Halfway along a loader's base, a hollow post holds up each conveyor rail. The post stands inboard of the base's side channel with nothing beneath it, so it needs a support reaching in from that channel.

- Datum: the inner face of the side channel's web.
- The post's foot is 50 mm across by 150 mm along the machine, with 5 mm walls. It covers 124 to 174 mm from the datum.
- The foot stands 33 mm below the underside of the channel's top flange.
- Load: 1,200 N straight down through the post at worst.
- The rail must not sag noticeably, as chains run in it.
- Indoors, in a press shop with oil about.
- 20 a year.

This is a short cantilever, so I want depth at the wall and a flat top for the post. A length of C150 x 12.2 rolled channel, web up, does both. It is 152 mm wide, and its legs lie under the post's 5 mm front and back walls, so the load goes straight down into them instead of bending the web. The model and the sums below give the section one mean wall of 6 mm; as rolled, its web is about 5 mm and its tapered legs average about 9 mm.

It is sawn square at 174 mm and ends flush with the post's inner side. The load acts 149 mm from the wall: 1,200 x 149 = 179 N m. The section's modulus is about 7,500 mm3 at the leg tips, which gives 24 MPa. The shelf itself bends about 0.02 mm. The side channel's 7 mm web gives more: a strip of it 152 mm wide and 291 mm tall, hinged at the flanges, tilts about 0.007 rad under 179 N m, and 0.007 x 149 lowers the post by about 1 mm. That is high for the web, as the metal beside the strip helps, but it leaves out the twist of the whole side channel, which adds to it. The rail is too stiff to sink that far with the post: it is two C180 x 18.2 channels in one length, with a second moment of about 20,000,000 mm4 together. Its outer supports are 1,963 mm apart, and 1,200 N midway between them, with no post there at all, would bend it 1,200 x 1,963^3 / (48 x 210,000 x 20,000,000), or about 0.05 mm. So the chains still run freely.

S235 is ample and welds well. There are no holes and no second operation.

The model, in build123d:

```python
"""Shelf, drawn on its side: x = 0 is its flat top, and the legs, which point down in use, run toward +x.
y runs along it from mid-length, so the side channel's web lies at either end, y = 87 or -87; both ends are alike.
"""

from build123d import *

RIGHT = (1, 0, 0)
LEFT = (-1, 0, 0)
AFT = (0, 1, 0)
UP = (0, 0, 1)
BASE_X = 906
BASE_H, BASE_FLANGE, BASE_WALL = BASE_SECTION = 305, 54, 7
BASE_INSIDE = BASE_X - BASE_WALL
MIDDLE_SECTION = (152, 49, 6)
POST_X = 725


def at(origin, z=UP, x=None):
    """A piece at origin, with its z and x pointing these ways."""
    return Plane(origin, x or (AFT if abs(z[0]) > 0.5 else RIGHT), z).location


def channel(width, legs, wall):
    with BuildSketch(mode=Mode.PRIVATE) as section:
        Rectangle(width, legs, align=(Align.CENTER, Align.MIN))
        with Locations((0, wall)):
            Rectangle(width - 2 * wall, legs, align=(Align.CENTER, Align.MIN), mode=Mode.SUBTRACT)
    return section.sketch


def beam(section, length, *drilled):
    """A sawn length along y, legs toward +x. drilled: (diameter, [(y, z), ...]) through the web."""
    with BuildPart() as body:
        extrude(Plane.ZX * section, amount=length / 2, both=True)
        for d, spots in drilled:
            with Locations(*[at((0, y, z), LEFT) for y, z in spots]):
                Hole(d / 2)
    return body.part


result = beam(channel(*MIDDLE_SECTION), BASE_INSIDE - POST_X)
```
